At the end of each quadcopter arm, one part holds the rotor motor and houses its speed controller. Datum: the arm's axis, under the rotor's centre.

- Arm: a 22 mm tube (0 to 0.05 under) that ends 30.8 mm before the rotor axis. A 3.05 mm wide notch in its underside runs from that end to 36 mm. The joint must come apart, and set the rotor upright within 0.2 degrees.
- Motor: 56 mm across, seated 13 mm above the datum, with four M3 screws from below on a 25 mm circle. Its shaft clip turns in the middle and needs 11 mm. Three plugged leads come down 10 mm inboard and 18.5 mm to one side, through a 10 x 5 mm slot.
- Controller: 34 x 22 mm, 10.1 mm high with plugs, on a 2.5 mm round cover of 54.4 mm with two M2.5 screws 46 mm apart. Its two supply leads and its signal cable come out of the arm's tube through a grommet, which needs a 16 mm hole.
- A lamp lens, 18 mm wide and 16 mm high, looks outward.
- Thrust 36 N, torque 0.9 N m, rain. 600 a year.

Motor seat, tube socket and housing must stay square to each other, and the controller's heat must get out. One block of 6061, milled in four set-ups, does both.

The body is 58 mm across and 24 mm high. A 52 mm room, open below, takes controller and leads under a 3 mm roof, and the cover sits in a 55 mm recess.

The socket has a 22.05 mm bore and grips 38 mm of tube. A 1.5 mm saw slit opens its underside, and two M2.5 screws in a 10 mm wide lug pinch it, so the joint can be undone. Ahead of the slit, where the lug stays solid, a reamed hole takes a 3 mm dowel that enters the tube's notch. Its 0.05 mm of play at about 10 mm radius is within 0.15 degrees each way.

Where the socket's root runs into the round body, and the lug into the socket, the corners blend at 5.2 mm, which a 10 mm cutter can follow. The lens fills a window cut in the outer wall.

The part in build123d (millimetres):

```python
"""Pod."""

import math
from build123d import *

PITCH = {2: 0.4, 2.5: 0.45, 3: 0.5, 4: 0.7, 5: 0.8}
CORE = {2: 1.6, 2.5: 2.05, 3: 2.5, 4: 3.3, 5: 4.2}
CLEAR = {2: 2.4, 2.5: 2.9, 3: 3.4, 4: 4.5, 5: 5.5}
SPOT_D = 5.2  # counterbore for M2.5
SMALL_TAP = 6.5  # depth of a blind M2.5 thread
ARM_LEN = 216
SOCKET_BORE = 22.05  # for a 22 mm tube, ground 0 to 0.05 under
LEAD_IN = 0.5
HINGE_REACH = 260  # hinge pin to rotor
DOWEL_FIT = 0.02  # the holes of dowel pins are reamed so much under
WIRE_BORE = 16
TUBE_FROM = 13.2
POD_D = 58
POD_BOTTOM = -11
POD_TOP = 13
POD_ROOM = 52
POD_ROOF = 3
COVER_D = 55
COVER_T = 2.5
POD_SOCKET_D = 25
POD_SOCKET_END = -69
POD_FILLET = 5.2
TUBE_END = TUBE_FROM + ARM_LEN - HINGE_REACH
LUG_W = 10
LUG_Z = -17.5
LUG_KNEE = -52
LUG_TOE, LUG_TOE_Z = -36, -12.8
KEY_X = -34
KEY_PIN = (3, 6)
SLIT = 1.5
SLIT_SAW = 50
SLIT_AT = (-58, -32)  # where the saw's centre stops
PINCH_HOLES = [(-64.5, -14.3), (-56, -14.3)]
COVER_HOLES = [(0, -23), (0, 23)]
LENS_W = 18
LENS_TOP = 5
LENS_BACK = 21.5
PHASE_AT = (-10, 18.5)
PHASE_SLOT = (10, 5)  # the leads' plugs pass it one by one
FOOT_HOLES = [(12.5 * math.cos(math.radians(a)), 12.5 * math.sin(math.radians(a))) for a in (45, 135, 225, 315)]  # motor foot: 4 x M3 on 25
LIP_D = 11
UP = (Align.CENTER, Align.CENTER, Align.MIN)
X, Y, Z = Vector(1, 0, 0), Vector(0, 1, 0), Vector(0, 0, 1)


def boss(d, start, way, length, mode=Mode.ADD):
    with Locations(Plane(start, z_dir=way)):
        Cylinder(d / 2, length, align=UP, mode=mode)


def bore(d, start, way, depth):
    boss(d, start, way, depth, Mode.SUBTRACT)


def tapped(m, start, way, depth):
    """A blind thread, with the tap drill three pitches deeper."""
    bore(m, start, way, depth)
    bore(CORE[m], start, way, depth + 3 * PITCH[m])


def lead_in(d, start, way, size=LEAD_IN):
    with Locations(Plane(start, z_dir=way)):
        Cone(d / 2 + size, d / 2, size, align=UP, mode=Mode.SUBTRACT)


def block(x, y, z, mode=Mode.ADD):
    with Locations((sum(x) / 2, sum(y) / 2, sum(z) / 2)):
        Box(abs(x[1] - x[0]), abs(y[1] - y[0]), abs(z[1] - z[0]), mode=mode)


def outline(points, plane=Plane.XY, r=0):
    with BuildSketch(plane) as sketch:
        with BuildLine():
            Polyline(*points, close=True)
        make_face()
        if r:
            fillet(sketch.vertices(), r)
    return sketch.sketch


def phase_slot():
    with BuildSketch() as sketch:
        with Locations(PHASE_AT):
            SlotOverall(*PHASE_SLOT)
    return sketch.sketch


def lug_profile():
    """The underside of the pinch lug, from the pod to its knee."""
    return [(-POD_D / 2 - 1, LUG_TOE_Z), (LUG_TOE, LUG_TOE_Z), (LUG_KNEE, LUG_Z)]


r, pad = POD_D / 2, -POD_D / 2 - 1
with BuildPart() as part:
    with BuildSketch(Plane.XY.offset(POD_BOTTOM)) as plan:
        Circle(r)
        Rectangle(-pad, POD_SOCKET_D + 1, align=(Align.MAX, Align.CENTER))
        fillet(plan.vertices().filter_by(lambda v: pad + 1 < v.X < 0), POD_FILLET)
    extrude(amount=POD_TOP - POD_BOTTOM)
    with BuildSketch(Plane.YZ.offset(POD_SOCKET_END)) as socket:
        Circle(POD_SOCKET_D / 2)
        Rectangle(LUG_W, -LUG_Z, align=(Align.CENTER, Align.MAX))
        fillet(socket.vertices().filter_by(lambda v: LUG_Z + 1 < v.Y < -1), POD_FILLET)
    extrude(amount=pad - POD_SOCKET_END)
    extrude(outline([*lug_profile(), (pad, LUG_Z)], Plane.XZ), LUG_W, both=True, mode=Mode.SUBTRACT)
    bore(SOCKET_BORE, (POD_SOCKET_END, 0, 0), X, TUBE_END - POD_SOCKET_END)
    lead_in(SOCKET_BORE, (POD_SOCKET_END, 0, 0), X)
    bore(WIRE_BORE, (TUBE_END, 0, 0), X, 8)
    bore(KEY_PIN[0] - DOWEL_FIT, (KEY_X, 0, 0), -Z, -LUG_Z)
    with BuildSketch(Plane.XZ):
        with Locations((SLIT_AT[0] - SLIT_SAW / 2, SLIT_AT[1])):
            SlotCenterToCenter(SLIT_SAW, SLIT_SAW)
    extrude(amount=SLIT / 2, both=True, mode=Mode.SUBTRACT)
    for x, z in PINCH_HOLES:
        bore(CLEAR[2.5], (x, 0, z), -Y, LUG_W / 2)
        bore(SPOT_D, (x, -LUG_W / 2, z), -Y, 2)
        bore(2.5, (x, 0, z), Y, LUG_W)
    with BuildSketch(Plane.XY.offset(POD_BOTTOM)) as room:
        Circle(POD_ROOM / 2)
        with Locations(*COVER_HOLES):
            Circle(3.8, mode=Mode.SUBTRACT)
        fillet(room.vertices().filter_by(lambda v: 0.1 < abs(v.X) < 10), 4.2)
    extrude(amount=POD_TOP - POD_ROOF - POD_BOTTOM, mode=Mode.SUBTRACT)
    bore(COVER_D, (0, 0, POD_BOTTOM), Z, COVER_T)
    block((LENS_BACK, r), (-LENS_W / 2, LENS_W / 2), (POD_BOTTOM, LENS_TOP), Mode.SUBTRACT)
    for x, y in COVER_HOLES:
        tapped(2.5, (x, y, POD_BOTTOM + COVER_T), Z, SMALL_TAP)
    for x, y in FOOT_HOLES:
        bore(CLEAR[3], (x, y, POD_TOP), -Z, POD_ROOF)
    bore(LIP_D, (0, 0, POD_TOP), -Z, POD_ROOF)
    extrude(phase_slot(), POD_TOP, mode=Mode.SUBTRACT)

result = part.part
```
